- Holds a scanning sonar upright on the bow of an underwater vehicle.
- Sonar: a cylinder 89 mm across, 2.2 kg, painted aluminium, but polyurethane from 67 mm below the mounting hole downward. Its axis is the datum; heights are from the mounting hole below.
- It can be gripped anywhere from 83 mm below the hole to 96 mm above. It must turn and slide for setting, then stay put.
- Mount: a vertical aluminium tab, 6.35 mm thick, its front face 54.8 mm behind the axis. It spans 7 to 61 mm to one side, and from 41 mm below the hole to 28 above.
- The tab has a single 9 mm hole, 39 mm to that side, open from behind for an M8 screw.
- Load: the weight, and knocks of about 100 N.
- Sea water, dissimilar metals near by.
- Two a year.

One screw has to hold a long cylinder without letting it swing, so the part hooks on to the tab. A lip reaches 4 mm round the tab's outer edge with 0.3 mm play, and keeps the part from turning on the M8 screw. The screw pulls it home, and carries the weight and any forward knock. The thread is a metal insert in a 9 mm hole, 16 deep.

A cradle 105 mm tall backs the sonar and takes tipping knocks. A band 19 mm high runs round the front, with a 3.8 mm wall and an M5 screw through its ears. The bore is 89.4 mm. Closing the 5 mm slit shrinks it by 5 / π = 1.6 mm, four times the play, so it always grips.

Cradle, lip and slit band in one piece would need several settings on a mill, and a mould for two a year is out of the question. Printed in PA12 powder it needs no tooling. The nylon also keeps the sonar's case from touching the frame, and doesn't scratch its paint.

The part in FreeCAD (millimetres):

```python
"""Sonar clamp. A slit band on a cradle, round the sonar's axis; z = 0 is the band's middle, 10 below the mounting hole, and the tab is on +y."""

import FreeCAD as App
import Part
from FreeCAD import Vector

Y = Vector(0, 1, 0)

CLEAR = {3: 3.4, 4: 4.5, 5: 5.5, 6: 6.6, 8: 9, 10: 11}

SHEET = 6.35
TUBE = 33.7
LOW = 110
BOW = 590  # from the vehicle's middle to the centre of the bow tube, which the tab is welded to
TAB_OUT = 272
TAB_HOLE = (250, 37)
TAB_FACE = -BOW - TUBE / 2 - SHEET
SONAR_X = 211
SONAR_Y = -668
SONAR_D = 89
SONAR_BAND_Z, SONAR_BAND_H, SONAR_EAR, SONAR_EARS, SONAR_SLIT = 137, 19, 55, 19, 5  # the slit closes the bore by 1.6


def prism(points, z, height):
    """An upright prism on a polygon; a third number rounds its corner."""
    corners = [Vector(p[0], p[1], z) for p in points]
    solid = Part.Face(Part.makePolygon(corners + corners[:1])).extrude(Vector(0, 0, height))
    for x, y, r in (p for p in points if len(p) > 2):
        middle = Vector(x, y, z + height / 2)
        solid = solid.makeFillet(r, [e for e in solid.Edges if e.CenterOfMass.distanceToPoint(middle) < 0.01])
    return solid


def block(x, length, width, height):
    """A box centred on (x, 0, 0)."""
    return Part.makeBox(length, width, height, Vector(x - length / 2, -width / 2, -height / 2))


back, edge = TAB_FACE - SONAR_Y, TAB_OUT - SONAR_X
cradle = prism([(-24, back - 20), (edge - 6, back - 20, 4), (edge + 5, back - 6), (edge + 5, back + 4), (edge + 0.3, back + 4), (edge + 0.3, back), (-24, back, 4)], -70, 105)
band = Part.makeCylinder(SONAR_D / 2 + 4, SONAR_BAND_H, Vector(0, 0, -SONAR_BAND_H / 2))
ears = block(SONAR_EAR - 2, 18, SONAR_EARS, SONAR_BAND_H)
clamp = cradle.multiFuse([band, ears]).removeSplitter()

slit = block(SONAR_EAR - 2, 30, SONAR_SLIT, SONAR_BAND_H)
bore = Part.makeCylinder(SONAR_D / 2 + 0.2, 150, Vector(0, 0, -75))
clamp = clamp.cut(slit).cut(bore)

ear_hole = Part.makeCylinder(CLEAR[5] / 2, SONAR_EARS, Vector(SONAR_EAR, -SONAR_EARS / 2, 0), Y)
tab_hole = Part.makeCylinder(9 / 2, 16, Vector(TAB_HOLE[0] - SONAR_X, back, LOW + TAB_HOLE[1] - SONAR_BAND_Z), Y * -1)
clamp = clamp.cut(ear_hole).cut(tab_hole)

result = clamp.removeSplitter()
Part.show(result)
```
